Closing the top of a textile cutter's motor, this cover keeps fingers off mains parts, carries the switch and inlet, and lets cooling air in all round its lower edge. From the mounting flange along the motor axis (z, with x the long way), the housing below ends at z 92 in a 118 x 90 mm oval; four posts for 3.5 mm screws stand at (±31.5, ±29.25) up to z 115.5; a 25 mm bearing tower with its lock screw reaches z 128.7 in the centre. The rocker switch snaps into a 19.2 x 22 mm cut-out in a panel of 0.8 to 3 mm, on top at x 33.5; the inlet, with a 22 x 16 mm body and screws 35 mm apart, faces the −x end at z 107. Make 500 a year.

Only the bearing tower and the switch need the full height, so the shoulder stays at z 121.5 and a 75 mm crown rises to z 132.5. Its underside clears the lock screw by 1.3 mm. A flat pad beside the crown, at the same height, carries the switch.

The rim stops at z 94, 2 mm above the housing, and overhangs it by 0.4 mm. Air enters through that slot all round, while the overhang shields it from above.

I mould it in flame-retardant PA6-GF30 with 2.5 mm walls, which also suits the switch's snaps. The sides taper strongly, so it leaves the mould easily. Only the inlet's boss, with its opening and screw holes, needs a sideways pull; one slide shapes them all, the boss's outside too, because its underside overhangs the wall below by about 6 mm at the screws.

Under each screw a 2.5 mm web rests on its post, and the screw heads sit in wells below the shoulder. Two low ribs flank the switch.

CAD program (FreeCAD, mm):

```python
"""Cap."""

import math
import FreeCAD as App
import Part
from FreeCAD import Vector

DRAFT = 1
OVAL, WALL = 14, 2.5  # half the distance between the ends' centres
CAP_Z, CAP_R = (94, 121.5), (45.6, 41)
CROWN_D, CROWN_Z = 75, 132.5
GROOVES, GROOVE_W = [(11, -30, 22), (24.5, -20, 22)], 5  # y, from x, to x
CAP_SCREWS, CAP_SEAT_Z, POST_Z = (63, 58.5), 118, 115.5
INLET_X = -60.5
INLET_Z = 107
INLET_SIZE = (28, 21)
INLET_SCREW, INLET_EAR, INLET_WINDOW = 17.5, 5.5, (22, 16)
SWITCH_X, SWITCH_PAD = 33.5, (33, 35.5)
SWITCH_FRAME = 29
SWITCH_L = 21  # rim length, in front of the panel
SWITCH_RIM = 2  # rim thickness
SWITCH_CUT_L = 19.2  # cut-out length
SWITCH_CUT_W = 22  # cut-out width

O, X, Y, Z = Vector(0, 0, 0), Vector(1, 0, 0), Vector(0, 1, 0), Vector(0, 0, 1)
SLOPE = math.tan(math.radians(DRAFT))


def corners(size):
    return [(i * size[0] / 2, j * size[1] / 2) for i in (-1, 1) for j in (-1, 1)]


def cone(d0, d1, z0, z1):
    return Part.makeCone(d0 / 2, d1 / 2, abs(z1 - z0), Vector(0, 0, z0), Vector(0, 0, z1 - z0))


def drafted(d, z0, z1):
    """A boss or cored hole, d across at z0, that narrows toward z1."""
    return cone(d, d - 2 * abs(z1 - z0) * SLOPE, z0, z1)


def block(length, width, height, dx, dy):
    """A centred block on z = 0 whose sides lean in by dx and dy at the top."""
    x, y = length / 2, width / 2
    wedge = Part.makeWedge(-x, 0, -y, dy - y, dx - x, x, height, y, y - dy, x - dx)
    return wedge.rotated(O, X, 90)


def sector(x, y, r, height, inset, start, angle):
    """Part of a cone about (x, y), from the start angle on."""
    solid = Part.makeCone(r, r - inset, height, O, Z, angle)
    return solid.rotated(O, Z, start).translated(Vector(x, y, 0))


def slot(length, width, height, inset):
    """A slot on z = 0 that narrows by inset all round."""
    x, r = (length - width) / 2, width / 2
    return block(2 * x, width, height, 0, inset).multiFuse([
        sector(x, 0, r, height, inset, -90, 180),
        sector(-x, 0, r, height, inset, 90, 180),
    ]).removeSplitter()


def rounded(length, width, r, height, inset):
    """A rounded rectangle on z = 0 that narrows by inset all round."""
    x, y = length / 2 - r, width / 2 - r
    return block(2 * x, width, height, 0, inset).multiFuse([
        block(length, 2 * y, height, inset, 0),
        sector(x, y, r, height, inset, 0, 90),
        sector(-x, y, r, height, inset, 90, 90),
        sector(-x, -y, r, height, inset, 180, 90),
        sector(x, -y, r, height, inset, 270, 90),
    ]).removeSplitter()


def oval(inset=0, top=CAP_Z[1]):
    """The motor's tapered oval between two heights, less a wall."""
    (r0, r1), (z0, z1) = CAP_R, CAP_Z
    d = 2 * (r0 - inset)
    height = top - z0
    solid = slot(2 * OVAL + d, d, height, height * (r0 - r1) / (z1 - z0))
    return solid.translated(Vector(0, 0, z0))


def rib(start, end, width, z0, z1):
    """A drafted rib, its root at z0."""
    (xa, ya), (xb, yb) = start, end
    length = math.hypot(xb - xa, yb - ya)
    height = abs(z1 - z0)
    solid = block(length, width, height, height * SLOPE, height * SLOPE)
    if z1 < z0:
        solid = solid.rotated(O, X, 180)
    solid = solid.rotated(O, Z, math.degrees(math.atan2(yb - ya, xb - xa)))
    return solid.translated(Vector((xa + xb) / 2, (ya + yb) / 2, z0))


def outward(x, y, length=20):
    """A point further out than (x, y), square to the oval's wall."""
    dx = x - OVAL * (1 if x > 0 else -1)
    scale = length / math.hypot(dx, y)
    return x + scale * dx, y + scale * y


def inlet_boss():
    """A rounded rectangle with an ear for each screw, drafted toward the inlet's face."""
    x, y, r = INLET_SIZE[0] / 2 + 1, INLET_SIZE[1] / 2 + 1, 2.5
    depth = 12  # ends within the cap's wall or room
    root, face = (14 - depth) * SLOPE, 14 * SLOPE  # draft at either end
    inset = face - root
    core = Part.makeBox(2 * x, 2 * INLET_EAR, depth, Vector(-x, -INLET_EAR, 0))
    body = rounded(2 * (x - root), 2 * (y - root), r - root, depth, inset).cut(core)
    ears = slot(2 * (INLET_SCREW + INLET_EAR - root), 2 * (INLET_EAR - root), depth, inset).cut(core)
    # the inner corners between ears and body open up with the draft
    for cx, cy in corners((2 * x, 2 * INLET_EAR)):
        corner = cone(2 * root, 2 * face, 0, depth).rotated(O, Z, math.degrees(math.atan2(cy, cx)))
        core = core.cut(corner.translated(Vector(cx, cy, 0)))
    boss = core.multiFuse([body, ears]).removeSplitter()
    return boss.rotated(O, Z, 90).rotated(O, Y, -90).translated(Vector(INLET_X + depth, 0, INLET_Z))


def switch_pad(z, inset=0):
    half, r = SWITCH_PAD[0] / 2 - inset, SWITCH_PAD[1] - inset
    top = z + CROWN_Z - CAP_Z[1]
    end = drafted(2 * r, z, top).rotated(O, Z, 180).translated(Vector(OVAL, 0, 0))
    return end.common(rib((SWITCH_X - 20, 0), (SWITCH_X + 20, 0), 2 * half, z, top))


def cap_room():
    shoulder = CAP_Z[1]
    room = oval(WALL, shoulder - WALL).multiFuse([
        drafted(CROWN_D - 2 * WALL, shoulder - WALL, CROWN_Z - WALL),
        switch_pad(shoulder - WALL, WALL),
    ]).removeSplitter()
    for x, y in corners(CAP_SCREWS):
        post = cone(10.7, 11, POST_Z, shoulder).rotated(O, Z, math.degrees(math.atan2(y, x)))
        room = room.cut(post.translated(Vector(x, y, 0)))
        room = room.cut(rib((x, y), outward(x, y), 7, shoulder, POST_Z))
    return room


def round_top(solid, z):
    return solid.makeFillet(1, [e for e in solid.Edges if e.BoundBox.ZMin > z - 0.1])


def groove(x0, x1, y, z, height):
    r = GROOVE_W / 2
    a, b = Vector(x0 + r, y - r, z), Vector(x1 - r, y - r, z)
    c, d = Vector(x1 - r, y + r, z), Vector(x0 + r, y + r, z)
    outline = Part.Wire([
        Part.LineSegment(a, b).toShape(),
        Part.Arc(b, Vector(x1, y, z), c).toShape(),
        Part.LineSegment(c, d).toShape(),
        Part.Arc(d, Vector(x0, y, z), a).toShape(),
    ])
    return Part.Face(outline).extrude(Vector(0, 0, height))


shoulder = CAP_Z[1]
cap = round_top(oval(), shoulder)
cap = cap.fuse(round_top(drafted(CROWN_D, shoulder, CROWN_Z), CROWN_Z))
cap = cap.fuse(switch_pad(shoulder)).removeSplitter()
cap = cap.fuse(inlet_boss())
cap = cap.cut(cap_room())

# grooves in the crown
for y, x0, x1 in GROOVES:
    for side in (y, -y):
        cap = cap.cut(groove(x0, x1, side, CROWN_Z - 0.6, 0.6))

# switch cut-out and the ribs beside it
length = SWITCH_CUT_L + 0.2
cap = cap.cut(
    Part.makeBox(
        length, SWITCH_CUT_W, WALL, Vector(SWITCH_X - length / 2, -SWITCH_CUT_W / 2, CROWN_Z - WALL)
    )
)
for y in (1 - SWITCH_FRAME / 2, SWITCH_FRAME / 2 - 1):
    cap = cap.fuse(
        rib((SWITCH_X - SWITCH_L / 2, y), (SWITCH_X + SWITCH_L / 2, y), 2, CROWN_Z, CROWN_Z + SWITCH_RIM)
    )

# cap screws
for x, y in corners(CAP_SCREWS):
    cap = cap.cut(drafted(7.2, shoulder, CAP_SEAT_Z).translated(Vector(x, y, 0)))
    cap = cap.cut(Part.makeCylinder(3.8 / 2, shoulder - POST_Z, Vector(x, y, POST_Z)))

# inlet window and screw holes
window = rounded(INLET_WINDOW[0] + 0.6, INLET_WINDOW[1] + 0.6, 2, 11, 11 * SLOPE)
window = window.rotated(O, Z, 90).rotated(O, Y, 90)
cap = cap.cut(window.translated(Vector(INLET_X, 0, INLET_Z)))
for y in (-INLET_SCREW, INLET_SCREW):
    r = 2.5 / 2
    cap = cap.cut(
        Part.makeCone(r, r - 7 * math.tan(math.radians(0.55)), 7, Vector(INLET_X, y, INLET_Z), X)
    )

result = cap.removeSplitter()
Part.show(result)
```
